A technician seats and draws out a server drive with this lever. Datum: its pin's axis, at mid-height; x right, y rear; mm.

- Pin 2.9, in a fork 6.1 high. It opens 75 degrees, free end forward. Closed, it stays within y -13 and, outside the fork, ahead of the casting's face at y -2.
- A steel cam, 3.4 thick, shares the pin. It needs 60 N at its lug, 7.5 from the pin, for at most 30 N by hand.
- A torsion spring of 0.4 wire lies round the pin, on the cam's 1.5 web. Its leg bears on the lever at x -4.5, y -7.5, and turns it open.
- Opening, the lever itself pushes at least 3 on a fixed bar with its front edge at y -1.5, from x 6.7 outward.
- A 30 N pull at the free end, square to the open lever, is stopped through the cam.
- A latch bolt, 2.4 thick, reaches to x -46.5 at y -5.9 to -3.65.
- A centring wedge on the casting, 3.4 long, at x -42.3.
- Two 2 mm lenses at x -30.1 and -22.1; a label 15 x 3.8.
- Flame-retardant; 200,000 a year.

Pockets, windows and a grip in one piece point to moulding. I choose PBT with 30% glass, V0 grade, for stiffness, drawn front to rear and cored from behind.

The free end is 48.8 mm from the pin, so the cam's 60 N takes 9.2 N there. The body is 5.9 mm thick, at least 0.1 mm clear of the fork on each side. A finger at the heel, 8.2 mm from the pin, sweeps past the bar and pushes about 4 mm.

On closing, the front wall presses on the cam; it is 1.4 mm thick, but 1.15 mm there, behind the label. On opening, a gusset beside the cam's nose does, 6 mm from the pin. The 30 N pull becomes 244 N there; on the 2.4 x 1.8 mm where they touch that is 57 MPa.

The pocket at the tip is open below, and its rear wall catches the bolt. The channel behind the front wall is higher near the tip, for the wedge. A scoop 0.7 mm deep gives the fingers a hold, and a 1 mm fillet eases the corner between arm and hub.

The model, in FreeCAD:

```python
"""Lever. The pin's axis stands at PIVOT, not at the origin; z is 0 at mid-height."""

import math

import FreeCAD as App
import Part
from FreeCAD import Vector

LAMP_X = (3.2, 11.2)
PIVOT = Vector(33.3, -11.6, 0)
BODY_X = 39.6
PIN_D = 3
SLIDE_DRAFT = 0.6
LEVER_T, LEVER_REAR, LEVER_FRONT, HUB_R = 5.9, -13.8, -20.5, 5.3
LEVER_TIP = [(-13.9, LEVER_REAR), (-15.5, -18.5), (-13.5, LEVER_FRONT)]
HEEL = 3.9  # the end face, from the pivot
EJECT_R, EJECT_ANGLE = 8.2, -56  # the finger is the heel's tip, drawn out by 1.9 so that it reaches the bar
LEVER_WALL, CHANNEL_X, CHANNEL_TOP, GUIDE_END = 1.4, (-11.2, 27.1), 1.3, -5.2
CLEVIS_X, CLEVIS_H, HUB_FILLET = 28.5, 3.6, 1
GUSSET, POST_Y = 3.2, PIVOT.y - 0.4  # the gusset turns the cam open and bears the open stop; the post stays clear of the lug
SCOOP_X, SCOOP_Y, SCOOP_FLANK, SCOOP_DEPTH = (-3.8, 24.4), -19.2, 3.4, 0.7
LAMP_D = 2.2
TAG_X, TAG_SIZE, TAG_DEPTH = 22.7, (15.4, 4.2), 0.25
CATCH_Y, CATCH_POCKET, CATCH_ROOF = -15.2, (-12.4, -18), 2
CAM_T = 3.4
CAM_WEB = 1.5
CAM_PLAY = 0.1
CAM_STEP = CAM_WEB - CAM_T / 2


def across(y, wire):
    """The wire, set upright at y."""
    return wire.rotated(Vector(0, 0, 0), Vector(1, 0, 0), 90).translated(Vector(0, y, 0))


def span(u, v, r=0, z=0):
    """A rectangle between two pairs of limits."""
    return outline((u[0], v[0], r), (u[1], v[0], r), (u[1], v[1], r), (u[0], v[1], r), z=z)


def outline(*corners, z=0):
    """A polygon of (x, y) or (x, y, radius) corners."""
    points = [Vector(c[0], c[1], z) for c in corners]
    bends = []
    for i, corner in enumerate(corners):
        p = points[i]
        r = corner[2] if len(corner) == 3 else 0
        if not r:
            bends.append((p, p, None))
            continue
        u = (points[i - 1] - p).normalize()
        v = (points[(i + 1) % len(points)] - p).normalize()
        half_angle = u.getAngle(v) / 2
        start = p + u * (r / math.tan(half_angle))
        end = p + v * (r / math.tan(half_angle))
        middle = p + (u + v).normalize() * (r / math.sin(half_angle) - r)
        bends.append((start, end, Part.Arc(start, middle, end)))
    edges = []
    for i, (start, end, arc) in enumerate(bends):
        edges.append(Part.LineSegment(bends[i - 1][1], start).toShape())
        if arc:
            edges.append(arc.toShape())
    return Part.Wire(edges)


heel = (PIVOT.x + HEEL, LEVER_FRONT + HEEL)
finger = (PIVOT.x + EJECT_R * math.cos(math.radians(EJECT_ANGLE)),
          PIVOT.y + EJECT_R * math.sin(math.radians(EJECT_ANGLE)))
profile = outline(
    (*LEVER_TIP[0], 0.5), (*LEVER_TIP[1], 1.2), (*LEVER_TIP[2], 1.2), (PIVOT.x, LEVER_FRONT, 0.8), (*finger, 0.4), heel,
    (heel[0], PIVOT.y), (PIVOT.x - HUB_R, PIVOT.y), (PIVOT.x - HUB_R - 0.05, LEVER_REAR, HUB_FILLET),
    z=-LEVER_T / 2)
hub = Part.makeCylinder(HUB_R, LEVER_T, Vector(PIVOT.x, PIVOT.y, -LEVER_T / 2))
hub = hub.rotated(PIVOT, Vector(0, 0, 1), -90)  # its seam lies inside the arm
lever = Part.Face(profile).extrude(Vector(0, 0, LEVER_T)).fuse(hub).removeSplitter()
rim = [
    e for e in lever.Edges
    if abs(e.CenterOfMass.z) > LEVER_T / 2 - 0.01 and e.CenterOfMass.y < heel[1] and e.CenterOfMass.x < heel[0] - 1
]
lever = lever.makeChamfer(0.25, rim)

# cored from behind: a channel along the arm, higher for the body's wedge, a way for the cam's tail, and a clevis with a post in front of the lug
floor = LEVER_FRONT + LEVER_WALL
half = CLEVIS_H / 2
length = LEVER_REAR - floor + 1
draft = length * math.tan(math.radians(SLIDE_DRAFT))
for x, top in (CHANNEL_X, CHANNEL_TOP), ((CHANNEL_X[0], GUIDE_END), half), ((CHANNEL_X[1] - 2, CLEVIS_X + 1), CAM_STEP + CAM_PLAY):
    front_end = across(floor, span(x, (-half, top), 0.5))
    rear_end = across(floor + length, span((x[0] - draft, x[1] + draft), (-half - draft, top + draft), 0.5 + draft))
    lever = lever.cut(Part.makeLoft([front_end, rear_end], True, True))

# the inside of the lever's heel, in which the cam's nose lies
nest = [(CLEVIS_X, floor), (PIVOT.x - 0.4, floor), (PIVOT.x + HEEL - 0.9, floor + HEEL - 0.5)]
x, far, rear = heel[0] + 0.1, PIVOT.x + 2 * HUB_R, PIVOT.y + 2 * HUB_R
half_rear = half + (rear - floor) * math.tan(math.radians(SLIDE_DRAFT))
clevis = Part.Face(outline(
    *nest, heel, (far, heel[1]), (far, LEVER_REAR), (x, LEVER_REAR), (x, POST_Y), (far, POST_Y), (far, rear),
    (CLEVIS_X - 2, rear), (CLEVIS_X - 2, LEVER_REAR), (CLEVIS_X - 0.1, LEVER_REAR),
    z=-LEVER_T / 2)).extrude(Vector(0, 0, LEVER_T))
clevis_height = Part.Face(Part.makePolygon([
    Vector(0, floor, -half), Vector(0, rear, -half_rear), Vector(0, rear, half_rear), Vector(0, floor, half),
    Vector(0, floor, -half),
])).extrude(Vector(far + 1, 0, 0))
lever = lever.cut(clevis.common(clevis_height))

# gusset beside the cam's nose, over its web and in front of the spring's leg
x = nest[1][0] - CAM_PLAY
gusset = Part.Face(outline(
    (x - GUSSET, floor), (x, floor), (x, floor + GUSSET, 0.3),
    z=CAM_STEP + CAM_PLAY)).extrude(Vector(0, 0, LEVER_T / 2 - CAM_STEP - CAM_PLAY))
lever = lever.fuse(gusset)

# finger scoop
x0, x1 = SCOOP_X
scoop = Part.Face(outline(
    (x0, LEVER_REAR), (x0 + SCOOP_FLANK, SCOOP_Y, 3), (x1 - SCOOP_FLANK, SCOOP_Y, 3), (x1, LEVER_REAR),
)).extrude(Vector(0, 0, LEVER_T))
scoop_depth = Part.Face(Part.makePolygon([
    Vector(-BODY_X, SCOOP_Y, LEVER_T / 2),
    Vector(-BODY_X, SCOOP_Y, LEVER_T / 2 - 0.1),
    Vector(-BODY_X, LEVER_REAR, LEVER_T / 2 - SCOOP_DEPTH),
    Vector(-BODY_X, LEVER_REAR, LEVER_T / 2),
    Vector(-BODY_X, SCOOP_Y, LEVER_T / 2),
])).extrude(Vector(2 * BODY_X, 0, 0))
lever = lever.cut(scoop.common(scoop_depth))

# pocket for the slider's bolt, open below; its rear wall is the catch
draft = LEVER_T * math.tan(math.radians(SLIDE_DRAFT))
x0, x1 = LEVER_TIP[1][0] - 1, CATCH_POCKET[0]
y0, y1 = CATCH_POCKET[1], CATCH_Y
pocket = Part.makeLoft([
    span((x0 - draft, x1 + draft), (y0 - draft, y1 + draft), z=CATCH_ROOF - LEVER_T),
    span((x0, x1), (y0, y1), z=CATCH_ROOF),
], True, True)
lever = lever.cut(pocket)

tag_x = (TAG_X - TAG_SIZE[0] / 2, TAG_X + TAG_SIZE[0] / 2)
tag_z = (-TAG_SIZE[1] / 2, TAG_SIZE[1] / 2)
tag = Part.Face(across(LEVER_FRONT, span(tag_x, tag_z, 0.8))).extrude(Vector(0, TAG_DEPTH, 0))
lamps = [Part.makeCylinder(LAMP_D / 2, LEVER_WALL, Vector(x, LEVER_FRONT, 0), Vector(0, 1, 0)) for x in LAMP_X]
pin = Part.makeCylinder(PIN_D / 2, 2 * LEVER_T, Vector(PIVOT.x, PIVOT.y, -LEVER_T))

result = lever.cut([tag, *lamps, pin]).removeSplitter()
Part.show(result)
```
